- Joins the 24 wire ends of twelve motor coils, in star, to three phase wires: 220 V, 3.2 A continuous, 10.3 A peak.
- Datum: motor axis and the top of the coil insulator; 0° points to the power outlet.
- Coil ends: 0.6 mm wire, standing upright 25.8 mm out along each tooth and 2.2 mm to either side. Teeth lie at 0° and every 30°.
- Insulator pins: 1.8 mm, on a 69 mm circle at 90°, 210° and 300°.
- Housing: 72 mm bore, with a keyway 4 mm wide reaching 37.3 mm radius at 180°.
- Phase wires of 0.5 mm² arrive from the outlet and are soldered outside a line 28 mm from the axis, beyond the potting.
- The rotor, 45.1 mm across, passes through during assembly.
- The brake starts 3.6 mm above the insulator.
- The winding reaches about 123 °C.
- Quantity: 20,000 a year.

Twenty-four joints in a flat ring suit a circuit board better than hand-spliced wires. I use 1.6 mm FR4, which leaves 2 mm below the brake for wires and potting.

The board is 71 mm outside, 0.5 mm clear of the housing all round. Its 48 mm bore clears the rotor and leaves room for potting over the inner edge.

The coil holes are 0.9 mm, so each wire has 0.15 mm round it when the board is lowered over all 24. Three 2 mm notches, open at the rim, fit the pins. Their uneven spacing allows only one position.

A tab 3.6 mm wide reaches 37 mm radius and runs in the keyway. It turns the three 1.3 mm phase holes toward the outlet. They lie at 33 mm radius, at -17°, 17° and 26°, all outside the potting line.

Bare laminate would join nothing, so the board has 70 µm of copper on each face, within its 1.6 mm, and plated holes, whose sizes here are the finished ones. The four coils of each phase, on every third tooth, are in series, and the three phases in star. All coils are wound alike, and the finish of each joins the start of the next.

Neighbouring links have to cross. Each therefore starts on the front face and changes to the rear one halfway, through one of nine more 0.9 mm holes, which are filled with solder.

The tracks are 2 mm wide and at least 1 mm apart, under solder resist. At 3.2 A such a track runs about 2 °C warmer than the board. The lands of the phase wires come within 1.85 mm of the housing and lie outside the potting, so silicone covers their joints.

The part in CadQuery (millimetres):

```python
"""Ring board."""

import math
import cadquery as cq

TEETH = 12
PEG_PCD = 69
PIN_NOTCH = 2
PIN_ANGLES = (90, 210, 300)
TAIL_AT = (25.8, 2.2)  # the two ends of a coil
BOARD_T = 1.6
RING_BOARD_D, RING_BOARD_ID = 71, 48
TAB_W, TAB_R = 3.6, 37
TAIL_HOLE, PHASE_HOLE = 0.9, 1.3
PHASE_PAD_R, PHASE_ANGLES = 33, (-17, 17, 26)
TOOTH_PITCH = 360 / TEETH
COPPER_T = 0.07  # on each face, within the board's thickness
TRACK_W, LAND_D = 2, 2.3
KNEE_R, CROSSING_R = 29.5, 32  # where a track bends, and where it changes face


def polar(radius, degrees):
    return radius * math.cos(math.radians(degrees)), radius * math.sin(math.radians(degrees))


def phase_pads():
    return [polar(PHASE_PAD_R, angle) for angle in PHASE_ANGLES]


def ring_board_outline(thickness):
    """The tab runs in the housing's keyway, which turns the phase pads to the power socket."""
    tab = cq.Workplane("XY").box(TAB_R, TAB_W, thickness, centered=(False, True, False)).translate((-TAB_R, 0, 0))
    outline = (
        cq.Workplane("XY")
        .circle(RING_BOARD_D / 2)
        .extrude(thickness)
        .union(tab)
        .edges("|Z")
        .filter(lambda e: e.Center().x < 0)
        .fillet(0.7)
    )
    for angle in PIN_ANGLES:
        notch = (
            cq.Workplane("XY")
            .center(*polar((PEG_PCD + PIN_NOTCH) / 2, angle))
            .slot2D(2 * PIN_NOTCH, PIN_NOTCH, angle)
            .extrude(thickness)
        )
        outline = outline.cut(notch)
    return outline.cut(cq.Workplane("XY").circle(RING_BOARD_ID / 2).extrude(thickness))


def coil_end(tooth, side):
    """The hole of a coil's start (side -1) or finish (side 1)."""
    return polar(math.hypot(*TAIL_AT), TOOTH_PITCH * tooth + side * math.degrees(math.atan2(TAIL_AT[1], TAIL_AT[0])))


def coil_ends():
    return [coil_end(tooth, side) for tooth in range(TEETH) for side in (-1, 1)]


def crossing(tooth):
    """Where the link from a coil's finish changes face, halfway to the third tooth on."""
    return polar(CROSSING_R, TOOTH_PITCH * (tooth + 1.5))


def copper(*tracks):
    """The copper of one face: straight runs between the points of each track, and a round land on each point and each wire's hole."""
    face = cq.Sketch()
    for track in tracks:
        for (x, y), (to_x, to_y) in zip(track, track[1:]):
            middle = cq.Location(
                cq.Vector((x + to_x) / 2, (y + to_y) / 2, 0),
                cq.Vector(0, 0, 1),
                math.degrees(math.atan2(to_y - y, to_x - x)),
            )
            face = face.push([middle]).rect(math.dist((x, y), (to_x, to_y)), TRACK_W)
    lands = {*coil_ends(), *phase_pads()}.union(*tracks)
    face = face.push(list(lands)).circle(LAND_D / 2).reset().clean()
    return cq.Workplane("XY").placeSketch(face).extrude(COPPER_T)


def front_copper():
    """The first half of each link; the finishes of the last three coils meet in the star."""
    star = crossing(TEETH - 3)
    links = [[coil_end(tooth, 1), polar(KNEE_R, TOOTH_PITCH * (tooth + 2 / 3)), crossing(tooth)] for tooth in range(TEETH - 2)]
    return copper(*links, [coil_end(TEETH - 2, 1), star], [coil_end(TEETH - 1, 1), polar(KNEE_R, TOOTH_PITCH * (TEETH - 1)), star])


def rear_copper():
    """The second half of each link, and the phase wires' tracks to the first three coils."""
    links = [[crossing(tooth), polar(KNEE_R, TOOTH_PITCH * (tooth + 7 / 3)), coil_end(tooth + 3, -1)] for tooth in range(TEETH - 3)]
    return copper(*links, *[[pad, coil_end(tooth, -1)] for tooth, pad in enumerate(phase_pads())])


# plated holes, at their finished size
holes = (
    cq.Workplane("XY")
    .pushPoints(coil_ends() + [crossing(tooth) for tooth in range(TEETH - 3)])
    .circle(TAIL_HOLE / 2)
    .extrude(BOARD_T)
)
phase_holes = cq.Workplane("XY").pushPoints(phase_pads()).circle(PHASE_HOLE / 2).extrude(BOARD_T)

board = (
    ring_board_outline(BOARD_T - 2 * COPPER_T)
    .translate((0, 0, COPPER_T))
    .union(front_copper())
    .union(rear_copper().translate((0, 0, BOARD_T - COPPER_T)))
    .cut(holes)
    .cut(phase_holes)
)

result = board
```
